Beneath a drone's left wing a servo moves the elevon through a rod. A removable cover closes its bay. Datum: the servo's shaft axis, in the plane of its arm.

- The opening is 62.6 × 60.6 mm, parallel to the hinge. Its middle lies 16.5 mm inboard and 9 mm ahead of the datum.
- The cover rests on a frame 5.2 mm below the axis. The wing's surface lies roughly 7 to 9 mm below it and is curved.
- M2 threads stand in the frame on 53 × 51 mm.
- The arm hangs down 10 mm and swings 31 degrees each way. The rod's fork is 4.6 mm wide, and the rod leaves aft, below the wing.
- Smooth to the airflow, safe in wet grass, and off in a minute for a servo change.
- 200 a year, painted.

The outside must continue a curved wing surface while the inside lies flat on its frame, so the thickness varies, from under 2 mm at the rear to about 4 mm in front. Sintered nylon gives that without a mould.

The cover is 62 × 60 mm with 3 mm corner radii, which leaves 0.3 mm all round. Four sunk M2 screws keep it flush.

Arm and fork reach about 12 mm below the axis, deeper than the wing's surface, so the cover carries a slim blister over them. It is 10.8 mm wide and ends 16.7 mm below the axis. Its 1 mm wall leaves room for the fork through the whole swing.

The front of the blister narrows to a solid nose, which parts the air and pushes grass aside. The rear is open at the cover's edge. There the rod comes out, and the cover drops away without unhooking it.

The model, in build123d:

```python
"""Left servo cover.

The origin lies 85 mm aft of the servo's shaft axis, level with it, and 3.5 mm inboard of the arm's plane.
X (u) runs outboard along the hinge, Y (v) aft and Z up.
Wing frame: x outboard from the root's leading edge, y aft, z up.
"""

import math
from functools import cache
from build123d import *

FIT = 0.2
UPPER, LOWER = 1, -1
WALL = 1
PANEL, ROOT_CHORD, TIP_CHORD, TIP_SETBACK = 592, 462, 132, 396
WASHOUT, REFLEX = 6.5, 5  # the wedge in which each section ends is turned up
POLE_STATIONS = (0, 0, 0.13, 0.45, 0.75, 1)  # Bezier poles of the section, as shares of the chord ahead of the hinge spar
POLE_HEIGHTS = {UPPER: ((30, 52, 46), (8, 19, 13)), LOWER: ((13, 21, 14), (4, 2, 3))}  # at root and tip
SKIN = 0.6
ELEVON_MIDDLE = 291
ELEVON_CHORD = 37
HINGE_HEIGHT = 6
EDGE_THICK = 2 * SKIN
HINGE_SPAR = (-15.5, -3.5)
SERVO_W = -3.5
LINK_U = 3.5
COVER_CENTRE, COVER_SIZE, COVER_CORNER, COVER_SEAT, COVER_SCREWS = (-13, -94), (62, 60), 3, -5.2, (53, 51)
BLISTER = [(-110, 1.5, 3), (-99, 4.6, 8.2), (-88, 5.4, 10.4), (-75, 5.4, 11.2), (-63, 5.4, 11.2)]  # v, half width, depth
HINGE_SWEEP = math.degrees(math.atan2(TIP_SETBACK + TIP_CHORD - ROOT_CHORD, PANEL))
HINGE_LINE = (Pos(ELEVON_MIDDLE, ROOT_CHORD + ELEVON_MIDDLE * math.tan(math.radians(HINGE_SWEEP)), 0)
              * Rot(0, 0, HINGE_SWEEP) * Pos(0, -ELEVON_CHORD, 0))  # in the wing frame
SERVO_BAY = HINGE_LINE * Pos(0, 0, SERVO_W)
DOWN = Rot(0, 180, 0)
TIP_DROP = TIP_CHORD * math.tan(math.radians(WASHOUT)) - ELEVON_CHORD * math.tan(math.radians(REFLEX))  # of the leading edge


def wedge(v):
    """Half the thickness of the straight wedge in which the section ends."""
    return (HINGE_HEIGHT - (HINGE_HEIGHT - EDGE_THICK) * v / ELEVON_CHORD) / 2


def on_wedge(v, side, inset=0):
    """The height of the wedge's upper or lower face, v behind the hinge."""
    return v * math.tan(math.radians(REFLEX)) + side * (wedge(v) - inset)


def leading_edge(x):
    return TIP_SETBACK * x / PANEL


def behind_hinge(x, v):
    """The y, at span station x, of the line that lies v behind the hinge."""
    sweep = math.radians(HINGE_SWEEP)
    return ROOT_CHORD + x * math.tan(sweep) + (v - ELEVON_CHORD) / math.cos(sweep)


def poles(x, side, inset):
    """Poles of the upper or lower curve at station x, from the leading edge to the hinge spar."""
    front, rear, hinge = leading_edge(x), behind_hinge(x, HINGE_SPAR[0]), behind_hinge(x, 0)
    stations = [front + share * (rear - front) for share in POLE_STATIONS]
    rises = [0, *(root + (tip - root) * x / PANEL - inset for root, tip in zip(*POLE_HEIGHTS[side]))]
    heights = [side * rise - TIP_DROP * x / PANEL * (hinge - y) / (hinge - front) for y, rise in zip(stations, rises)]
    heights += [on_wedge((y - hinge) * math.cos(math.radians(HINGE_SWEEP)), side, inset) for y in stations[-2:]]
    return [Vector(x, y + 1.2 * inset * (y == front), z) for y, z in zip(stations, heights)]


def on_wing(x, t, side, inset=0):
    """The point at t (0 to 1) of that curve."""
    return sum((p * (math.comb(5, k) * t ** k * (1 - t) ** (5 - k)) for k, p in enumerate(poles(x, side, inset))), Vector())


def wing_height(x, y, side, inset=0):
    low, high = 0, 1
    for _ in range(30):
        t = (low + high) / 2
        low, high = (t, high) if on_wing(x, t, side, inset).Y < y else (low, t)
    return on_wing(x, t, side, inset).Z


def wing_curve(x, side, inset, end):
    """One side of the section, from the leading edge to the line that lies end behind the hinge."""
    points = poles(x, side, inset)
    edges = [Edge.make_bezier(*points)]
    if end > HINGE_SPAR[0]:
        edges.append(Edge.make_line(points[-1], (x, behind_hinge(x, end), on_wedge(end, side, inset))))
    return edges


def wing_section(x, inset=0, end=ELEVON_CHORD):
    upper, lower = (wing_curve(x, side, inset, end) for side in (UPPER, LOWER))
    return Wire([*upper, Edge.make_line(upper[-1] @ 1, lower[-1] @ 1), *lower[::-1]])


def spanwise(section, x0, x1):
    """A loft from x0 to x1 through sections that stand 40 apart at most."""
    bays = math.ceil((x1 - x0) / 40)
    return Solid.make_loft([section(x0 + (x1 - x0) * k / bays) for k in range(bays + 1)])


@cache
def wing_body(x0, x1, inset=0, end=ELEVON_CHORD):
    return spanwise(lambda x: wing_section(x, inset, end), x0, x1)


def grid(width, length, y=0):
    return [(sx * width / 2, y + sy * length / 2) for sy in (-1, 1) for sx in (-1, 1)]


def cover_screws():
    """The sunk heads in the servo cover, in the frame of the servo's bay, with z down."""
    places = []
    for du, dv in grid(*COVER_SCREWS):
        u, v = COVER_CENTRE[0] + du, COVER_CENTRE[1] + dv
        x, y, _ = (SERVO_BAY * Pos(u, v, 0)).position
        places.append(Pos(u, v, round(wing_height(x, y, LOWER), 1) - SERVO_W + FIT) * DOWN)
    return places


def cover_outline(grow=0):
    """The servo cover in plan, in the frame of its bay."""
    with BuildSketch() as outline:
        with Locations(COVER_CENTRE):
            RectangleRounded(COVER_SIZE[0] + 2 * grow, COVER_SIZE[1] + 2 * grow, COVER_CORNER + grow)
    return outline.sketch


def around_servo(inset):
    """The wing round the servo's bay, in that bay's frame."""
    return wing_body(ELEVON_MIDDLE - 50, ELEVON_MIDDLE + 50, inset, HINGE_SPAR[0]).moved(SERVO_BAY.inverse())


def blister(rows, wall=0):
    with BuildPart() as body:
        for v, half, depth in rows:
            with BuildSketch(Plane.XZ.offset(-v)):
                with Locations((LINK_U, COVER_SEAT - 0.3)):
                    Ellipse(depth - wall, half - wall, rotation=90)
        loft()
    return body.part


@cache
def make_left_servo_cover():
    with BuildPart() as cover:
        add(around_servo(0))
        add(blister(BLISTER))
        with BuildSketch(Plane.XY.offset(COVER_SEAT)):
            add(cover_outline())
        extrude(amount=-20, mode=Mode.INTERSECT)
        add(blister(BLISTER, WALL).split(Plane((0, BLISTER[1][0], 0), z_dir=(0, 1, 0))), mode=Mode.SUBTRACT)
        with Locations(*cover_screws()):
            CounterSinkHole(1.2, 2.3, 6, 90)
    return cover.part


result = make_left_servo_cover()
```
